Bottom plate of the body of a 3.2 kg six-legged walking robot, used indoors. One a year. Datum: body centre, x along leg 1, legs every 60°.
- Waist journals, 4.9 mm across, come down at radius 137 mm. Each is 3.7 mm long from its shoulder to an 8 mm retaining washer. It turns ±75° and pushes 25 N along the plate and up to 10.5 N upward.
- Twelve M3 posts to the deck above stand at radius 96, 18° either side of each leg.
- Controller standoffs, M3, at (±25, 31) and (±25, −37).
- Two switch panels, M3 screws at (±9, 82) and (±9, −82).
- Each leg's leads are tied down at radius 68, 6 mm anticlockwise of its line.
- With power off, the robot drops about 60 mm onto six 12 mm stick-on bumpers, on the leg lines at radius 92.

The legs load this plate mostly along its own plane, so a flat 3 mm polycarbonate sheet is enough, drilled and routed without tooling. At 25 N a journal presses on its hole with 25 / (4.9 × 3) = 1.7 MPa. The six holes are reamed to 5 mm, and 3 mm of plate leaves 0.7 mm of end play on the 3.7 mm journal.

A disc of 108 mm radius takes the posts, and 24 mm wide arms reach out to the journals, with 3 mm fillets at their roots. Six triangular windows and a square one in the middle save about 19 g. They leave spokes 38 mm wide on the leg lines, which carry the standoffs and lead ties. The windows end 74 mm out, so the switch panels' screws sit on whole plate.

Each lead tie passes through two 3.5 mm holes 9 mm apart.

CAD program (CadQuery, mm):

```python
"""Lower deck."""

from math import cos, hypot, radians, sin, tan
import cadquery as cq

LEGS = 6
BODY_R = 137  # centre to waist axis
PLATE_T = 3  # yellow polycarbonate
M3_CLEAR = 3.3
PIVOT_D = 5  # reamed
TIE_HOLE = 3.5
DECK_R = 108
ARM_W = 24
SPOKE_HALF = 19
WINDOW_BASE = 74
DIAMOND = 28
SPACER_R = 96
SPACER_ANGLE = 18  # each side of a leg
DECK_TIE = (68, 6)  # along and across each spoke
TIE_PITCH = 9
BOARD_PITCH = (68, 50)
CONTROLLER_ON_DECK = (0, -3)  # board turned a quarter turn
BRACKET_R = 96  # outer face
BRACKET_HOLES = [(-14, 9), (-14, -9)]
LOGIC_SWITCH = dict(angle=270)
POWER_SWITCH = dict(angle=90)


def turned(x, y, angle):
    """A point turned about the deck's centre."""
    a = radians(angle)
    return (x * cos(a) - y * sin(a), x * sin(a) + y * cos(a))


SPOKES = [360 / LEGS * k for k in range(LEGS)]
DECK_SPACERS = [turned(SPACER_R, 0, s + a) for s in SPOKES for a in (SPACER_ANGLE, -SPACER_ANGLE)]
BRACKET_SCREWS = [turned(BRACKET_R + x, y, s["angle"]) for s in (LOGIC_SWITCH, POWER_SWITCH) for x, y in BRACKET_HOLES]
CONTROLLER_HOLES = [
    (CONTROLLER_ON_DECK[0] + i * BOARD_PITCH[1] / 2, CONTROLLER_ON_DECK[1] + j * BOARD_PITCH[0] / 2)
    for i in (1, -1)
    for j in (1, -1)
]
TIE_HOLES = [turned(DECK_TIE[0], DECK_TIE[1] + j * TIE_PITCH / 2, s) for s in SPOKES for j in (1, -1)]


def outline(points, radius):
    """A plate-thick polygon with rounded corners."""
    return cq.Workplane("XY").polyline(points).close().extrude(PLATE_T).edges("|Z").fillet(radius)


def deck_blank():
    """A disc with six arms, and the spacer holes."""
    arms = (
        cq.Workplane("XY")
        .polarArray(BODY_R - ARM_W, 0, 360, LEGS)
        .slot2D(3 * ARM_W, ARM_W)
        .extrude(PLATE_T)
    )
    return (
        cq.Workplane("XY")
        .circle(DECK_R)
        .extrude(PLATE_T)
        .union(arms)
        .edges("|Z")
        .filter(lambda e: abs(hypot(e.Center().x, e.Center().y) - DECK_R) < 0.01)
        .fillet(3)
        .faces(">Z")
        .workplane(origin=(0, 0, 0))
        .pushPoints(DECK_SPACERS)
        .hole(M3_CLEAR)
    )


deck, apex = deck_blank(), 2 * SPOKE_HALF
half = (WINDOW_BASE - apex) * tan(radians(180 / LEGS))
window = outline([(apex, 0), (WINDOW_BASE, -half), (WINDOW_BASE, half)], 3)
for spoke in SPOKES:
    deck = deck.cut(window.rotate((0, 0, 0), (0, 0, 1), spoke + 180 / LEGS))

diamond = cq.Workplane("XY").rect(DIAMOND, DIAMOND).extrude(PLATE_T).edges("|Z").fillet(3)
deck = deck.cut(diamond.rotate((0, 0, 0), (0, 0, 1), 45))

result = (
    deck.faces(">Z")
    .workplane(origin=(0, 0, 0))
    .polarArray(BODY_R, 0, 360, LEGS)
    .hole(PIVOT_D)
    .pushPoints(CONTROLLER_HOLES + BRACKET_SCREWS)
    .hole(M3_CLEAR)
    .pushPoints(TIE_HOLES)  # a tie bridge for each leg's leads
    .hole(TIE_HOLE)
)
```
